A robot's lifting cage lets golf balls fall, two at a time, and this part catches them and sends them to the rear. Positions are from the rear face of the rear support, forward.

- Balls: 42.7 mm, 46 g. The chassis slopes 5.4° down to the rear.
- Supports: two upright acrylic edges, each 3 mm thick, at 0 to 3 mm and 54 to 57 mm. Both are cut to a vee whose sides rise 22° from the middle.
- The cage's open bottom is 53 mm above the point of the vee, 112 mm wide inside, and reaches from 2.5 to 93 mm. It sits 2.5 mm left of the middle. The height is with the cage down: it turns, and comes upright over the tray, 16.5 mm higher.
- Balls must leave rearward under the cage's wall and must not escape sideways.
- Two uprights stand 129 mm apart, inside to inside.
- Moving strips pass 96 mm ahead.
- One robot, indoors.

The balls must gather in the middle and then run to the rear, so the tray is a plain vee trough: the chassis's own 5.4° does the rest. It is 2 mm acrylic, laser cut flat and bent hot once along the middle, and it can be cemented straight onto the two acrylic supports.

The legs rise at the supports' 22° and are 69 mm long. That makes the tray 128 mm wide, which fills the space between the uprights with 0.5 mm to spare at each side. The upper edges end about 25 mm below the upright cage when it is down, too little for a 42.7 mm ball to slip out. Before it comes down the gap is about 42 mm, which stops a ball by less than 1 mm. While the cage is still turning, a lively ball can.

In the middle, a ball resting on both legs has its top about 46.5 mm above the point of the vee. It passes under the cage's wall with some 6 mm to spare. Two balls abreast, each on one leg, stand about 55 mm high, which is 2 mm too tall for the wall when the cage is down, and they can jam there. So the cage must stay at its upper height, 69.5 mm above the point of the vee, until both balls have left.

The tray is 90 mm long. It laps 1 mm past the rear support and stops about 7 mm short of the moving strips. The inside bend radius is 4 mm, so a ball touches only the flat legs.

The model, in build123d:

```python
"""Tray. A sheet bent to a vee along y, which runs to the rear.

The origin is where the undersides of its legs would meet, at the tray's front end, 89 mm ahead of the rear support's rear face.
TRAY_FRONT and TRAY_REAR are counted to the rear from the robot's front axle; only their difference, the length, matters here.
"""

import math
from build123d import *

TRAY_T = 2
BEND_R = 4
TRAY_SLOPE = 22
TRAY_LEG = 69
TRAY_FRONT = -56
TRAY_REAR = 34

a, outer = math.radians(TRAY_SLOPE), BEND_R + TRAY_T
centre = outer / math.cos(a)
on_arc = lambda r, s: (s * r * math.sin(a), centre - r * math.cos(a))
tip = lambda h, s: (s * (TRAY_LEG * math.cos(a) - h * math.sin(a)), TRAY_LEG * math.sin(a) + h * math.cos(a))
with BuildPart() as sheet:
    with BuildSketch(Plane.XZ):
        with BuildLine():
            for s in (-1, 1):
                Polyline(on_arc(outer, s), tip(0, s), tip(TRAY_T, s), on_arc(BEND_R, s))
            for r in (BEND_R, outer):
                ThreePointArc(on_arc(r, -1), (0, centre - r), on_arc(r, 1))
        make_face()
    extrude(amount=TRAY_REAR - TRAY_FRONT, dir=(0, 1, 0))

result = sheet.part
```
